At the free end of a ball-screw slide, one part supports the screw, stops the carriage and carries a cover. Heights are from the table, y from the screw.
- The slide's base is 124 mm wide. Its end face has M4 threads at height 5, y ±31 and ±52, and 4 mm dowels at height 5, y ±41.5.
- The screw's axis is at height 21. Its 10 x 26 x 8 mm bearing starts at the base's end face and must float lengthwise, as the far end locates the screw.
- Two buffers with M4 studs at height 30, y ±31. In a fault they pass on 1,050 N.
- The cover's underside is at height 38.5, with M3 screws at y ±38.
- 40 are needed a year.

The fault load sets the fastening. The buffers push at height 30 and the plate tips about its lower edge, at height 0.2, while the screws sit only 4.8 mm above that. They share 1,050 x 29.8 / 4.8 = 6,520 N, so about 1.6 kN each over four M4 screws. Two would carry 3.3 kN each, close to their preload. The plate itself is easy: its holes leave 96 mm of its width at the screws, so it bears 1,050 x 25 / (96 x 12² / 6) = 11 MPa there.

I mill it from 12 mm flat bar, 124 wide and 38.3 high, so that the cover lies on its top edge, at height 38.5. The bearing seat is bored 26 mm and 9 deep. The bearing is 8 wide, which leaves 1 mm for the screw to grow. A 12 mm hole runs on through the rest.

One dowel enters a round reamed hole and the other a slot along y. They fix the screw's line without fighting over their spacing.

The lower edge stands 0.2 mm clear of the table, because the dowels already set the plate's height. If the edge were to touch the table too, one only 0.05 mm too low would keep the plate off them.

The part in FreeCAD (millimetres):

```python
"""Shuttle end plate."""

import math
import FreeCAD as App
import Part
from FreeCAD import Vector

BEARING_D = 26
BEARING_W = 8
BASE_W = 124
BASE_SEAT = 10
BASE_END_SCREWS = [(y, BASE_SEAT / 2) for y in (-52, -31, 31, 52)]
BASE_DOWELS = [(y, BASE_SEAT / 2) for y in (-41.5, 41.5)]
SHUTTLE_AXIS = 21
SHUTTLE_BUFFERS = [(-31, 30), (31, 30)]
END_T = 12
END_H = 38.5
END_GAP = 0.2  # under the plate, as the dowels set its height
STRIP_SCREW_Y = 38
PITCH = {3: 0.5, 4: 0.7, 5: 0.8, 6: 1, 8: 1.25, 10: 1.5}
CORE = {3: 2.5, 4: 3.3, 5: 4.2, 6: 5, 8: 6.8, 10: 8.5}
CLEAR = {3: 3.4, 4: 4.5, 5: 5.5, 6: 6.6, 8: 9, 10: 11}
SLIP = {4: 4.02, 5: 5.02}  # reamed for dowels that the piece comes off
DRILL_POINT = 140
X = Vector(1, 0, 0)
Z = Vector(0, 0, 1)
BOTH = (-1, 1)


def holes(points, way, d, depth):
    return [Part.makeCylinder(d / 2, depth, point, way) for point in points]


def tapped(points, way, m, depth):
    """Blind threads, drilled three pitches deeper."""
    end = depth + 3 * PITCH[m]
    point = CORE[m] / 2 / math.tan(math.radians(DRILL_POINT / 2))
    tips = [Part.makeCone(CORE[m] / 2, 0, point, p + way * end, way) for p in points]
    return holes(points, way, m, depth) + holes(points, way, CORE[m], end) + tips


def seat(point, way, d, depth, lead=0.5):
    """A bore with a lead-in."""
    return [
        Part.makeCone(d / 2 + lead, d / 2, lead, point, way),
        Part.makeCylinder(d / 2, depth, point, way),
    ]


def dowel_slot(point, way, lengthwise, d, depth):
    r = (d + 0.04) / 2
    along = Vector(lengthwise).normalize()
    across = way.cross(along) * r
    a = point - along * 0.75
    b = point + along * 0.75
    outline = Part.Wire([
        Part.LineSegment(a + across, b + across).toShape(),
        Part.Arc(b + across, b + along * r, b - across).toShape(),
        Part.LineSegment(b - across, a - across).toShape(),
        Part.Arc(a - across, a - along * r, a + across).toShape(),
    ])
    return Part.Face(outline).extrude(way * depth)


def dowel_holes(points, way, d, depth):
    """The first dowel stands in a reamed hole, the second in a slot that points to it."""
    slot = dowel_slot(points[1], way, points[1] - points[0], d, depth)
    return holes(points[:1], way, SLIP[d], depth) + [slot]


def side(x, points):
    return [Vector(x, y, z) for y, z in points]


plate = Part.makeBox(END_T, BASE_W, END_H - END_GAP, Vector(-END_T, -BASE_W / 2, END_GAP))
cuts = seat(Vector(0, 0, SHUTTLE_AXIS), -X, BEARING_D, BEARING_W + 1)
cuts += holes([Vector(0, 0, SHUTTLE_AXIS)], -X, 12, END_T)
cuts += holes(side(0, BASE_END_SCREWS), -X, CLEAR[4], END_T)
cuts += dowel_holes(side(0, BASE_DOWELS), -X, 4, END_T)
cuts += holes(side(0, SHUTTLE_BUFFERS), -X, 4, END_T)  # M4
cuts += tapped([Vector(-END_T / 2, b * STRIP_SCREW_Y, END_H) for b in BOTH], -Z, 3, 8)

result = plate.cut(cuts).removeSplitter()
Part.show(result)
```
